We need the stiffener inside the turning plinth of a cardboard toy arm. It carries the levers' moment from the tower to the one screw on which the plinth turns.

Datum: the turning axis at the floor's underside; x across, y to the rear, z up.

- Floor: 1.5 mm thick. Turning post 5 mm at (0, 0), with its screw's 12 mm head on top of your part. Two slits 1.7 wide at x = ±10.25, from y = 66.9 to 73.1.
- Cover: underside at z = 19.75, 1.5 thick. Slits 1.7 x 12.2, centred at x = ±10.25, y = −27. It comes down 2 mm to the rear and slides forward home.
- Tower: inner face of its front wall at y = 24.5; a 5 mm post at x = −3.75, z = 30.25. The cover is open there.
- Partitions leave 23 mm of width.

A hand pushes a lever fore or aft with 10 N, at an arm of up to 188 mm about the datum, normally braced on the tower. Indoor use; 20,000 a year.

The push makes up to 10 × 188 = 1,880 N mm, and a flat ply would simply bend. I fold a channel 22 mm wide from 1.5 mm card. Its walls stand on edge and fill the height under the cover. The flutes run lengthwise. One stroke of a steel-rule die cuts and creases it.

The base lies under the screw's head. Behind it a tab folds up inside the tower's front wall and takes the tower's screw. The walls run on past that tab to y = 76, where feet enter the floor's slits and hold its rear down.

Two hooks rise through the cover. Each has one ear, to the rear, because a slit for one ply cannot pass ears on both sides. The cover drops over them and locks as it slides forward 2 mm.

With only the toy's feet held down I estimate that the joint bears 7 N, so the full 10 N relies on the braced hand. This is to be tested.

The part in OpenSCAD (millimetres):

```openscad
// Keel.

$fn = 96;

T = 1.5;
CREASE_R = T;  // inside radius of every fold
FOLD = CREASE_R + T;  // from a fold's outer corner to where the flat begins
PLAY = 0.25;  // between plies that move on each other
LAP = 0.1;  // from the feet's ends to the floor's underside
RELIEF = 1.5;  // beside a flap that is cut out of a panel
LOCK_L = 3.5;
CATCH = 2;
NECK_PLAY = 0.5;
TAPER = 1;
PIVOT_D = 5.3;
PLINTH_H = 21.25;
RAISED_TAB_H = 17;
KEEL_W = 22;
KEEL_FRONT = -48;
KEEL_NOSE_H = 8;
KEEL_LOCK = -27;
KEEL_LOCK_W = 12;
KEEL_FOOT = [64, 76];
KEEL_WINDOW = [-43, -15, 11];
BOOM_W = 28;
SIDE_X = BOOM_W / 2 + PLAY + T;  // outer face of the tower's wall on the +x side
TOWER_W = 39;
TOWER_FRONT = 23;
TOWER_X = SIDE_X - TOWER_W / 2;
TOWER_SCREW = 9;
eps = 0.01;

function both(half) = [-half, half];

function arc(r, start, end, steps = $fn / 4) =
    [for (i = [0:steps]) let (a = start + (end - start) * i / steps) [FOLD + r * cos(a), FOLD + r * sin(a)]];

// A rectangle given by its edges.
module span(across, up) {
    polygon([[across[0], up[0]], [across[1], up[0]], [across[1], up[1]], [across[0], up[1]]]);
}

// A tab along +y for a slit of one ply. Its head passes freely while the slit stands CATCH further toward +x;
// its one ear catches when the slit slides home.
module hook_tab(width) {
    back = CATCH - width / 2;
    neck = width / 2;
    ear = width / 2 + CATCH;
    shoulder = T + NECK_PLAY;
    lead = shoulder + LOCK_L / 2;
    top = shoulder + LOCK_L;
    polygon([
        [back, 0], [neck, 0], [neck, shoulder], [ear, shoulder],
        [ear, lead], [ear - TAPER, top], [back + TAPER, top], [back, lead]
    ]);
}

// A round-ended opening from start to end along y.
module hand_hole(start, end, width) {
    hull()
        for (y = [start + width / 2, end - width / 2])
            translate([0, y]) circle(d = width);
}

// A square fold with its outer corner on the z axis; its panels run along +x and +y, and it reaches eps into both.
module crease(length) {
    linear_extrude(length)
        polygon(concat(
            arc(FOLD, 180, 270),
            [[FOLD + eps, 0], [FOLD + eps, T]],
            arc(CREASE_R, 270, 180),
            [[T, FOLD + eps], [0, FOLD + eps]]
        ));
}

// a channel on the floor, under the slew screw's head. The tower's front is screwed to its raised end, its feet hold the floor's
// rear down and its two locks the plinth's front, so the levers' moment reaches the slew screw through its walls
half = KEEL_W / 2;
top = PLINTH_H - T;
back = TOWER_FRONT + 2 * T;
sole = T + FOLD;
shoulder = KEEL_LOCK - KEEL_LOCK_W;

module floor_panel() {
    translate([0, 0, T])
        linear_extrude(T)
            difference() {
                span(both(half - FOLD), [KEEL_FRONT, back - FOLD]);
                hand_hole(KEEL_WINDOW[0], KEEL_WINDOW[1], KEEL_WINDOW[2]);
                circle(d = PIVOT_D);
            }
}

// The wall on the -x side, with its fold.
module wall() {
    crease_end = back - FOLD - RELIEF;
    translate([-half, crease_end, T])
        rotate([90, 0, 0])
            crease(crease_end - KEEL_FRONT);
    translate([-half, 0, 0])
        rotate([90, 0, 90])
            linear_extrude(T) {
                polygon([
                    [KEEL_FRONT, sole], [KEEL_FOOT[1], sole], [KEEL_FOOT[1], top],
                    [shoulder, top], [KEEL_FRONT, KEEL_NOSE_H]
                ]);
                span(KEEL_FOOT, [T, sole]);
                span([KEEL_FOOT[0] + FOLD, KEEL_FOOT[1] - FOLD], [LAP, T]);
                translate([KEEL_LOCK, top]) hook_tab(KEEL_LOCK_W);
            }
}

module raised_tab() {
    width = both(half - T - PLAY);
    tab_top = PLINTH_H + RAISED_TAB_H;
    translate([half - FOLD, back, T])
        rotate([90, 0, -90])
            crease(2 * (half - FOLD));
    translate([0, back, 0])
        rotate([90, 0, 0])
            linear_extrude(T)
                difference() {
                    hull() {
                        span(width, [sole, tab_top - FOLD]);
                        for (x = [width[0] + FOLD, width[1] - FOLD])
                            translate([x, tab_top - FOLD]) circle(FOLD);
                    }
                    translate([TOWER_X, PLINTH_H + TOWER_SCREW]) circle(d = PIVOT_D);
                }
}

union() {
    floor_panel();
    wall();
    mirror([1, 0, 0]) wall();
    raised_tab();
}
```
